A square tube, 260 mm outside with a 6 mm wall and 12 mm outer corner radius, forms the track beam of a gantry robot, and each of its ends must be closed by a piece whose joint stays inside the tube's outline. The beam is later heated through for stress relief, so air must get out. Half of the ends also carry a stop button's box, centred on the tube: its 4 mm feet take M5 × 12 screws 44 mm to either side on the horizontal centre line, its 7 mm cable enters the beam at the centre, and people hit the button by hand; 80 ends a year are closed.

The piece has to close a tube, vent it and hold a small box. It is laser-cut from S355, like the beam, and welded on.

At 254 mm square it leaves 3 mm of the tube's end face bare all round. The fillet weld lies in that step and does not stand out. The corners have a 9 mm radius, so the step stays even round the tube's 12 mm corners.

A 12 mm hole in the middle lets hot air out and later passes the 7 mm cable with 2.5 mm to spare all round. Two M5 threads lie 88 mm apart. The plate is 8 mm thick because an M5 × 12 screw reaches 8 mm past the box's foot, which gives ten turns of thread with no nut inside a closed beam.

All ends get the same cap. Two unused threads cost less than a second part.

CAD program (CadQuery, mm):

```python
"""Beam cap."""

import cadquery as cq

BEAM = 260
BEAM_WALL = 6
BEAM_CAP_T = 8
VENT = 12
STOP_BOX_SCREW_PITCH = 88

STOP_BOX_FEET = [(-STOP_BOX_SCREW_PITCH / 2, 0), (STOP_BOX_SCREW_PITCH / 2, 0)]

result = (
    cq.Workplane("XY")
    .box(BEAM - BEAM_WALL, BEAM - BEAM_WALL, BEAM_CAP_T, centered=(True, True, False))
    .edges("|Z")
    .fillet(1.5 * BEAM_WALL)
    .faces(">Z")
    .workplane(origin=(0, 0, BEAM_CAP_T))
    .hole(VENT)
    .pushPoints(STOP_BOX_FEET)
    .hole(5)
)
```
